Design the folding blade for the clockwise rotors (seen from above) of a crop sprayer. Two blades lift 42 N at 3,600 rpm in hover and 93 N at 5,350 rpm, and must survive 6,200 rpm. Each swings on a steel bush 11.95 mm across, 33 mm from the rotor's axis, in a gap that leaves 13 mm of height for its root; neighbouring rotors stand 700 mm apart, so the tip must stay within 345 mm of the axis, and the blade folds 90 degrees either way, past a hub face 12.5 mm from the pivot. It meets dust, sun and farm chemicals, and 1,800 are needed a year, besides spares.

A twisted aerofoil in these numbers is a moulding, and PA6 with 30% glass gives it stiffness. This hand needs its own cavity.

The tip lies 297 mm from the pivot, which makes a 660 mm propeller. The chord is widest, 56 mm, at 80 mm out. Pitch falls from about 17 degrees there to 6 or 7 at 250 mm, as the blade's speed rises. Edges keep a land of about 1 mm so that the mould fills.

The root decides its life. Pull at 6,200 rpm is an estimated 2.8 kN, so the eye uses all 13 mm of height: 2,800 / (2 x 5.7 x 13) = 19 MPa, and more at the hole's edge. Behind the bush it is cored to a 2.5 mm web between two legs, as a solid lump would sink.

Bending is worst near 48 mm out, where the section is 40 x 5.1 mm: 46 N at 70% of the radius makes 7 N m, roughly 75 MPa before the outward pull eases it. Fatigue remains to be tested.

The model, in CadQuery:

```python
"""Blade CW."""

from math import atan2, cos, pi, radians, sin, sqrt, tan
import cadquery as cq

ROOT_HOLE = 12.2
ROOT_T = 6
ROOT_R = 11.8
EYE_H, EYE_END, LEG_END, POCKET_W, POCKET_R, POCKET_END, WEB_T = 13, 5, 17, 15, 7.8, 20.5, 2.5
BLADE_ROWS = [(21, 12.5, -12.5, 0, 0, 6, 6), (31, 13.5, -16, 1, -1.4, 5.9, 3.8), (48, 15, -25, 3.2, -6, 5.1, 1.4),
              (80, 18, -36, 4.6, -11.5, 4.2, 1), (130, 17, -32, 4.6, -7.5, 3.6, 1), (190, 14, -26, 4.6, -2.6, 2.9, 1),
              (250, 11, -19, 4.6, 1.2, 2.2, 1), (285, 7, -14, 4.5, 2.7, 1.6, 1), (297, -2, -11, 4.1, 3.4, 1.2, 1)]
BLADE_STATIONS, BLADE_CAMBER, BLADE_DRAFT = 22, 0.02, 0.6


def spin(profile):
    """Revolves a half section of (diameter, z) about z."""
    return cq.Workplane("XZ").polyline([(d / 2, z) for d, z in profile]).close().revolve(360, (0, 0), (0, 1))


def eased(rows, at):
    """The row at a place between the given ones, on curves that never overshoot them."""
    rates = [[(v - u) / (b[0] - a[0]) for u, v in zip(a, b)] for a, b in zip(rows, rows[1:])]
    slopes = [rates[0], *([2 * p * q / (p + q) if p * q > 0 else 0 for p, q in zip(a, b)] for a, b in zip(rates, rates[1:])), rates[-1]]
    k = max(0, min(len(rows) - 2, sum(r[0] <= at for r in rows) - 1))
    h = rows[k + 1][0] - rows[k][0]
    t = (at - rows[k][0]) / h
    return [(1 + 2 * t) * (1 - t) ** 2 * a + t * (1 - t) ** 2 * h * p + t * t * (3 - 2 * t) * b + t * t * (t - 1) * h * q
            for a, b, p, q in zip(rows[k], rows[k + 1], slopes[k], slopes[k + 1])]


def blade_lines(hand):
    """For each station the upper, the mean and the lower line of the aerofoil, from the leading edge back."""
    first, last = BLADE_ROWS[0][0], BLADE_ROWS[-1][0]
    for k in range(BLADE_STATIONS):
        t = k / (BLADE_STATIONS - 1)
        x, y0, y1, z0, z1, thick, land = eased(BLADE_ROWS, first + (last - first) * (0.6 * t + 0.4 * sin(t * pi / 2) ** 2))
        camber = BLADE_CAMBER * (y0 - y1) * (ROOT_T - land) / ROOT_T
        yield [[cq.Vector(x, hand * (y0 + (y1 - y0) * u), z0 + (z1 - z0) * u + 4 * camber * u * (1 - u) + side * (land + (thick - land) * sin(pi * u ** 0.65)) / 2)
                for u in (0, 0.1, 0.25, 0.45, 0.7, 1)] for side in (1, 0, -1)]


def root_outline(z):
    """The gate is trimmed on the flat at its end."""
    neck, half = BLADE_ROWS[0][:2]
    lean = abs(z) * tan(radians(BLADE_DRAFT))
    r, flat = ROOT_R - lean, ROOT_R - lean - 0.3
    land = sqrt(r ** 2 - flat ** 2)
    turn = atan2(flat, land) / 2
    return (
        cq.Workplane("XY", origin=(0, 0, z))
        .moveTo(0, r)
        .lineTo(neck, half - lean)
        .lineTo(neck, lean - half)
        .lineTo(0, -r)
        .threePointArc((-r * sin(turn), -r * cos(turn)), (-flat, -land))
        .lineTo(-flat, land)
        .threePointArc((-r * sin(turn), r * cos(turn)), (0, r))
        .wire()
        .val()
    )


def root_wedge(start, knee, end, thick):
    """Seen from the side: so thick from start to knee, and as thick as the neck from end on."""
    upper = [(start, thick / 2), (knee, thick / 2), (end, ROOT_T / 2), (BLADE_ROWS[0][0], ROOT_T / 2)]
    return cq.Workplane("XZ").polyline([(x, -z) for x, z in upper] + upper[::-1]).close()


def blade_root():
    """A high strap round the bush, whose legs sink into the neck; it is cored out between them."""
    lean = EYE_H * tan(radians(BLADE_DRAFT))
    side = POCKET_W / 2
    tip = sqrt(POCKET_R ** 2 - side ** 2)
    pocket = (
        cq.Sketch()
        .segment((tip, -side), (POCKET_END, -side))
        .segment((POCKET_END, side))
        .segment((tip, side))
        .arc((POCKET_R, 0), (tip, -side))
        .assemble()
        .vertices()
        .fillet(0.8)
    )
    strap = cq.Solid.makeLoft([root_outline(z) for z in (-EYE_H / 2, 0, EYE_H / 2)], True)
    return (
        cq.Workplane(obj=strap)
        .intersect(root_wedge(-2 * ROOT_R, EYE_END, LEG_END, EYE_H).extrude(2 * ROOT_R, both=True))
        .cut(cq.Workplane("XY").placeSketch(pocket).extrude(EYE_H, both=True, taper=-BLADE_DRAFT))
        .union(root_wedge(0, POCKET_R, POCKET_END, WEB_T).extrude(POCKET_W / 2 + 1, both=True))
        .cut(spin([(0, EYE_H / 2), (ROOT_HOLE + lean, EYE_H / 2), (ROOT_HOLE, 0), (ROOT_HOLE + lean, -EYE_H / 2), (0, -EYE_H / 2)]))
    )


hand = -1

blade = cq.Solid.makeLoft([
    cq.Wire.assembleEdges([
        cq.Edge.makeSpline(top),
        cq.Edge.makeLine(top[-1], low[-1]),
        cq.Edge.makeSpline(low[::-1]),
        cq.Edge.makeLine(low[0], top[0]),
    ])
    for top, _, low in blade_lines(hand)
])

result = cq.Workplane(obj=blade).union(blade_root())
```
